- One of a pair of uprights that carry a demolition arm and its two lower cylinders.
- Datum: x forward from the slew axis, z up from the floor, mm.
- It stands on a level base plate at z 800, which reaches to x ±344 under the uprights. The plate is 20 thick out to x ±227 and 8 thick beyond, where nothing supports it from below.
- Three 35 mm pins cross both uprights, held by taper sleeves: boom pivot (160,860), rear cylinder (−55,855), front cylinder (300,836).
- The uprights' inner faces are 100 apart. The boom's pivot tube is 98 long.
- The rear cylinder pulls up with 52 kN and pushes down with 69 kN. The front one pushes down with 51 kN. Each pin loads both uprights equally.
- Pin caps 48 across press on the taper sleeves and stay 1 clear of the outer faces.
- A hose bracket is welded outside near x −10, z 845 to 880.
- 200 a year; rubble and shock.

Three pins need to stay parallel under hard, changing loads. I cut one flat plate of 12 mm S355 for each side and bore the pairs of holes in one line after welding.

The outline is a low wall that swells round each pin: 55 mm radius at the boom pivot, 45 at the rear cylinder, 40 at the front one. All three reach past the 48 mm caps, which stand 1 mm off the plate and drive the sleeves.

The rear cylinder's pull tries to tear its pin upward. Two 27.5 mm walls hold 26 kN a plate: 26,000 / (2 × 27.5 × 12) = 39 MPa. Pushing loads run down into the base.

The foot is 475 mm long, from x −135 to 340. It reaches beyond both cylinder pins. The rear one's push meets 20 mm plate below. The front pin stands 73 mm out over the 8 mm plate, so there the upright itself, 98 mm high where the thick plate ends, carries the push back: 25,500 × 73 / (12 × 98² / 6) = 97 MPa, against a yield of 355. Between rear pin and pivot the edge dips in a 120 mm round, without a sharp notch.

CAD program (FreeCAD, mm):

```python
"""Turret cheek, drawn flat: x runs forward from the slew axis, y is the height over the floor (the brief's z), and z is the plate's thickness."""

import math
import FreeCAD as App
import Part
from FreeCAD import Vector

PIN = 35
CHEEK = 12
SHOULDER, REACH_FOOT, LIFT_FOOT = (160, 860), (-55, 855), (300, 836)  # on the turret
DECK_Z = 702
DECK_T = 24
DECK_TOP = DECK_Z + DECK_T
RING_H = 60
FACING = 3
RING_Z = DECK_TOP - FACING
TURRET_Z = RING_Z + RING_H - FACING
TURRET_T = 20
TURRET_TOP = TURRET_Z + TURRET_T


class Lobe:
    def __init__(self, at, r):
        self.at = at
        self.r = r


def polar(r, degrees, at=(0, 0)):
    return at[0] + r * math.cos(math.radians(degrees)), at[1] + r * math.sin(math.radians(degrees))


def bearing(a, b):
    return math.degrees(math.atan2(b[1] - a[1], b[0] - a[0]))


def tangent_arc(start, way, end):
    """An arc in XY that leaves start along way and stops at end."""
    chord = end - start
    turn = math.atan2(way.cross(chord).z, way.dot(chord))
    middle = (start + end) * 0.5 + Vector(chord.y, -chord.x, 0) * (math.tan(turn / 2) / 2)
    return Part.Arc(start, middle, end).toShape()


def contour(*nodes):
    """A face through corners (x, y), rounded corners (x, y, r) and, running anticlockwise, round Lobes."""
    rounds = [(n.at, n.r) if isinstance(n, Lobe) else (n[:2], 0) for n in nodes]
    lines = []
    for (a, ra), (b, rb) in zip(rounds, rounds[1:] + rounds[:1]):
        out = bearing(a, b) - math.degrees(math.acos((ra - rb) / math.dist(a, b)))
        lines.append([Vector(*polar(ra, out, a), 0), Vector(*polar(rb, out, b), 0)])
    ways = [(b - a).normalize() for a, b in lines]
    for k, node in enumerate(nodes):
        if not isinstance(node, Lobe) and len(node) == 3:
            back = node[2] * math.tan(ways[k - 1].getAngle(ways[k]) / 2)
            lines[k - 1][1] = lines[k - 1][1] - ways[k - 1] * back
            lines[k][0] = lines[k][0] + ways[k] * back
    edges = []
    for k, (a, b) in enumerate(lines):
        if (a - lines[k - 1][1]).Length > 1e-6:
            edges.append(tangent_arc(lines[k - 1][1], ways[k - 1], a))
        edges.append(Part.LineSegment(a, b).toShape())
    return Part.Face(Part.Wire(edges))


def holes(d, *points):
    return [Part.makeCylinder(d / 2, CHEEK + 2, Vector(x, y, -1)) for x, y in points]


piece = contour((-135, TURRET_TOP), (LIFT_FOOT[0] + 40, TURRET_TOP), Lobe(LIFT_FOOT, 40), Lobe(SHOULDER, 55), (50, 885, 120), Lobe(REACH_FOOT, 45)).extrude(Vector(0, 0, CHEEK))
for hole in holes(PIN, REACH_FOOT, SHOULDER, LIFT_FOOT):
    piece = piece.cut(hole)

result = piece
Part.show(result)
```
